- Driven wheel of an arm joint: 5.5 N m held, 17.5 peak. 200 a year.
- Datum: axis and shaft flange face; angles from the spring crank.
- Shaft: flange Ø29.9, spigot Ø9.96 × 3.5, four M4 threads on Ø20 at 45°, two Ø4 dowels at 0 and 180°.
- Motor: 0.39 N m, capstan pitch circle 10.4 mm, 102.5 mm away. Its 0.8 mm cord loses 5 % and runs 2 mm inboard of the face, walking up to 4 mm to either side.
- One cord end needs an M4 barrel adjuster, the other a crimped stop.
- Balance spring: its pin, Ø16 with an M5 thread, stands on the outer side 22 mm from the axis, adjustable by 2 mm each way. It pulls 447 N, 21 mm out from the pin's seat.
- On one of the two joints a fixed rubber-sleeved post, Ø14, stands at radius 60 and reaches 4 mm past the face. It ends the travel at -48.4 and 51.6°.

The torque gives the diameter: 5.5 / (0.39 × 0.95) is 14.8:1, and on a 10.4 mm capstan that means a pitch circle of about 154.4 mm. A groove floor of 154 mm with the 0.8 mm cord makes 154.8. The groove is 10 mm wide for the cord's walk, between lips 1 mm high.

A solid disc would be heavy in the hand, so I turn a dish from 6061: a 5 mm rim on a 4 mm web, with three Ø32 windows. The shaft's spigot guides it on with 0.04 mm of play; the two dowels, with 0.02 mm at most, centre it, and together with the M4 screws they carry the torque.

An arc slot 15 mm wide at radius 60 takes the stop post, and its ends give the 100° of travel. The spring pin is clamped in a radial slot, which trims the balance. The cord's ends pass through the rim on opposite sides, one through an M4 thread for the adjuster and one through a plain 2 mm hole.

The part in build123d (millimetres):

```python
"""Wheel."""

import math
from collections import namedtuple
from functools import cache
from build123d import *

X, Y, Z = Vector(1, 0, 0), Vector(0, 1, 0), Vector(0, 0, 1)
CUT, FROM_MIN = Mode.SUBTRACT, (Align.CENTER, Align.CENTER, Align.MIN)
CLEAR = {2: 2.4, 2.5: 2.9, 3: 3.4, 4: 4.5, 5: 5.5, 6: 6.6}
SLIP = 0.02


def polar(r, angle, *more):
    return (r * math.cos(math.radians(angle)), r * math.sin(math.radians(angle)), *more)


def facing(spot, way, x_dir=None):
    """A place at spot whose z points along way."""
    return Location(Plane(origin=spot, z_dir=way, x_dir=x_dir))


def rounded(corners, r=0):
    with BuildSketch() as outline:
        Polygon(*corners, align=None)
        if r:
            fillet(outline.vertices(), r)
    return outline.sketch


def oblong(u0, u1, v0, v1, r=0):
    return rounded([(u0, v0), (u1, v0), (u1, v1), (u0, v1)], r)


def arc_slot(r, start, end, width):
    with BuildSketch() as slot:
        with BuildLine() as path:
            CenterArc((0, 0), r, start, end - start)
        SlotArc(path.edge(), width)
    return slot.sketch


def slab(outline, way, a, b, mode=Mode.ADD):
    """Extrudes an outline along X (it is drawn in y, z), Y (x, z) or Z (x, y), from a to b."""
    plane = Plane.YZ if way == X else Plane.XZ if way == Y else Plane.XY
    extrude(Pos(way * a) * plane.location * outline, amount=abs(b - a), dir=way if b > a else -way, mode=mode)


def post(spots, way, d, height, mode=Mode.ADD):
    with Locations(*[facing(s, way) for s in spots]):
        Cylinder(d / 2, height, align=FROM_MIN, mode=mode)


def hole(spots, way, d, depth, lead=0):
    """Holes whose mouths lie at spots, on a face that looks along way; lead is the mouth's chamfer."""
    post(spots, -way, d, depth, CUT)
    if lead:
        with Locations(*[facing(s, -way) for s in spots]):
            Cone(d / 2 + lead, d / 2, lead, align=FROM_MIN, mode=CUT)


def slotted(spots, way, slide, d, depth):
    """Slots in which what passes through can move by slide to either side."""
    with BuildSketch() as slot:
        SlotCenterToCenter(2 * slide.length, d)
    for spot in spots:
        extrude(facing(spot, way, slide) * slot.sketch, amount=depth, dir=-way, mode=CUT)


Round = namedtuple("Round", "start outside inside grooves edge", defaults=((), (), 0.3))


def contour(shape, inner=False):
    """The outer or inner profile as (radius, z), with each outside corner chamfered."""
    steps, out = (shape.inside, -1) if inner else (shape.outside, 1)
    if not steps:
        return [(0, shape.start), (0, shape.outside[-1][1])]
    radii, marks, points = [d / 2 for d, _ in steps], [shape.start, *(z for _, z in steps)], []
    for k, r in enumerate(radii):
        ends = []
        for z, other, way in ((marks[k], k - 1, 1), (marks[k + 1], k + 1, -1)):
            drop = (r - radii[other]) * out if 0 <= other < len(radii) else math.inf
            edge = shape.edge if r and drop > 1.5 * shape.edge else 0
            ends += [(r - out * edge, z), (r, z + way * edge)][::way] if edge else [(r, z)]
        points += ends
    return points


def turned(shape):
    revolve(Plane.XZ * rounded(contour(shape) + contour(shape, True)[::-1]), Axis.Z)
    for d, a, b in shape.grooves:
        revolve(Plane.XZ * oblong(d / 2, max(d for d, _ in shape.outside) / 2 + 1, a, b), Axis.Z, mode=CUT)


CORD_LEAD = 0.5
DRUM_WINDOW_D = 32
SHOULDER_STOP_R = 60
SHOULDER_BUMPER = 14
WHEEL_FLOOR, WHEEL_RIM, WHEEL_WEB = 154, 144, 58  # 14.9 to 1
WHEEL = Round(50, [(156, 62)], [(WHEEL_RIM, WHEEL_WEB), (10, 62)], [(WHEEL_FLOOR, 51, 61)], 0.3)
WHEEL_CORD_Z = (54, 56)  # where the cord's ends pass the rim: through the adjuster, and through a plain hole
WHEEL_SCREWS, WHEEL_DOWELS = ([polar(10, a, 62) for a in angles] for angles in ((45, 135, 225, 315), (0, 180)))
WHEEL_WINDOWS, CRANK_R, CRANK_TRIM = (128, 180, 232), 22, 2  # sliding the crank pin in its slot trims the balance by 9 % each way
ANCHOR_X = {"shoulder": -70, "elbow": 5}
ANCHOR_Z = -114
CRANK_REST, ELBOW_CRANK_REST = (math.degrees(math.atan2(-x, -ANCHOR_Z)) for x in ANCHOR_X.values())  # forward of straight down: here a spring is shortest


@cache
def make_wheel():
    """Drives the shoulder or the elbow; its crank for the balance spring lies on +x. The shaft's flange face is at z = 58, and z points outward."""
    slack = math.degrees(0.45 / SHOULDER_STOP_R)
    with BuildPart() as wheel:
        turned(WHEEL)
        hole(WHEEL_SCREWS, Z, CLEAR[4], 4)
        hole(WHEEL_DOWELS, Z, 4 + SLIP, 4)
        hole([polar(43, a, 62) for a in WHEEL_WINDOWS], Z, DRUM_WINDOW_D, 4)
        slab(arc_slot(SHOULDER_STOP_R, CRANK_REST - 80 + slack, CRANK_REST + 20 - slack, SHOULDER_BUMPER + 1), Z, WHEEL_WEB, 62, CUT)
        slotted([(CRANK_R, 0, 62)], Z, X * CRANK_TRIM, CLEAR[5], 4)
        hole([(0, -WHEEL_FLOOR / 2, WHEEL_CORD_Z[0])], -Y, 4, 6)  # each end of the cord runs round to the farther hole, and a stop is crimped on it inside the rim
        hole([(0, WHEEL_FLOOR / 2, WHEEL_CORD_Z[1])], Y, 2, 6, CORD_LEAD)
    return wheel.part


result = make_wheel()
```
